- Holds a film disc in a projector's light and turns it slowly.
- Heights are from the floor under the drawer in which it lies.
- Drawer, ABS: a pocket of 26 mm radius with its floor at 1.4 (1.2 beyond a radius of 19 mm), and a 24.8 mm hole through the middle. A fixed roof is at 3.5.
- Film: 24 mm across, 0.8 thick, with a flat 10.8 mm from the centre; the middle 14 mm is picture. It must turn with the part, lie within 0.1 mm of its centre, and lift out with a fingernail.
- Driven by a nylon gear: 20 teeth, module 0.5, 20 degrees, 30 mm away, between heights 0.5 and 3.3. Its teeth are pointed, 11.4 mm across the tips and 8.4 mm across the roots. The two meet sideways when the drawer shuts.
- No axle may cross the light, and stray light must not be reflected.
- Runs dry at up to about 70 °C, one turn in 5 to 10 minutes.
- Yearly need: 100,000.

With the centre kept open, the wheel has to run on a ring. I mould it in black acetal, which slides dry on ABS and against nylon and stays stable at 70 °C.

The 30 mm distance gives 100 teeth of module 0.5, a 5:1 reduction. The teeth are pointed, so they slip between the gear's as the drawer shuts. At 51.4 mm across they clear the pocket by 0.3 mm.

Underneath, a ring 24.6 mm across sits in the hole with 0.1 mm of play on the radius. It stops 0.2 mm above the floor.

The film lies in a recess 0.8 mm deep, flush with the top. The recess copies the film's flat, which makes it turn, and leaves 0.05 mm round it. Two notches give a fingernail room. The light opening is 16 mm.

Three gates in a ring fill the wheel evenly and keep it round. They sit in dimples 0.4 mm deep, because the roof is only 0.2 mm above.

The model, in FreeCAD:

```python
"""Carrier. The floor under the drawer (the tray) is at Z = 18."""

import math
import FreeCAD as App
import Part
from FreeCAD import Vector

TRAY_Z = 18
TRAY_TOP = 21.3
SEAT_Z = 19.4
JOURNAL_R = 12.3
FILM_PLAY = 0.05
MODULE = 0.5
CARRIER_TEETH = 100
BACKLASH = 0.1
GATE_DIMPLE = 0.4  # keeps the stubs of the carrier's gates under its face
FILM_R = 12
FILM_Z = 20.5
IMAGE_R = 7


def polar(r, angle, z):
    return Vector(r * math.cos(math.radians(angle)), r * math.sin(math.radians(angle)), z)


CARRIER_GATES = [polar(17, 180 + k * 120, TRAY_TOP - GATE_DIMPLE) for k in range(3)]


def toothed(teeth, z0, z1):
    """A 20 degree involute wheel, with a tooth on +X. The tips are pointed, so that they cannot butt as the tray shuts."""
    pitch = MODULE * teeth / 2
    base, root, shoulder, tip = pitch * math.cos(math.radians(20)), pitch - 1.6 * MODULE, pitch + 0.7 * MODULE, pitch + 1.4 * MODULE

    def involute(r):
        a = math.acos(base / r)
        return math.tan(a) - a

    def half(r):
        return math.degrees((math.pi * MODULE - BACKLASH) / 4 / pitch + involute(pitch) - involute(r))

    radii, step = (root, pitch, shoulder), 360 / teeth
    flanks = [
        [[polar(r, k * step + side * half(r), z0) for r in radii] for side in (-1, 1)]
        for k in range(teeth)
    ]
    edges = []
    for k, (rise, fall) in enumerate(flanks):
        point = polar(tip, k * step, z0)
        next_rise = flanks[(k + 1) % teeth][0]
        edges += [
            Part.Arc(rise[0], rise[1], rise[2]).toShape(),
            Part.LineSegment(rise[2], point).toShape(),
            Part.LineSegment(point, fall[2]).toShape(),
            Part.Arc(fall[2], fall[1], fall[0]).toShape(),
            Part.LineSegment(fall[0], next_rise[0]).toShape(),
        ]
    return Part.Face(Part.Wire(edges)).extrude(Vector(0, 0, z1 - z0))


def film_seat(gap, z, depth):
    """The film's frame, with a flat that keys it to the carrier."""
    r, flat = FILM_R + gap, FILM_R - 1.2 + gap
    y = math.sqrt(r**2 - flat**2)
    start, end = Vector(flat, y, z), Vector(flat, -y, z)
    arc = Part.Arc(start, Vector(-r, 0, z), end).toShape()
    chord = Part.LineSegment(end, start).toShape()
    return Part.Face(Part.Wire([arc, chord])).extrude(Vector(0, 0, depth))


top = TRAY_TOP
journal_base = Vector(0, 0, TRAY_Z + 0.2)
journal_height = SEAT_Z - TRAY_Z - 0.2
journal = Part.makeCylinder(JOURNAL_R, journal_height, journal_base).cut(
    Part.makeCylinder(JOURNAL_R - 1.3, journal_height, journal_base)
)
nail_notches = [Part.makeCylinder(4.5, 2, Vector(0, y, FILM_Z)) for y in (1 - FILM_R, FILM_R - 1)]
gate_dimples = [Part.makeCylinder(2.4 / 2, GATE_DIMPLE, gate) for gate in CARRIER_GATES]

carrier = toothed(CARRIER_TEETH, SEAT_Z, top)
carrier = carrier.cut(Part.makeCylinder(IMAGE_R + 1, top - SEAT_Z, Vector(0, 0, SEAT_Z)))
carrier = carrier.fuse(journal)
for tool in [film_seat(FILM_PLAY, FILM_Z, 2)] + nail_notches + gate_dimples:
    carrier = carrier.cut(tool)

result = carrier.removeSplitter()
Part.show(result)
```
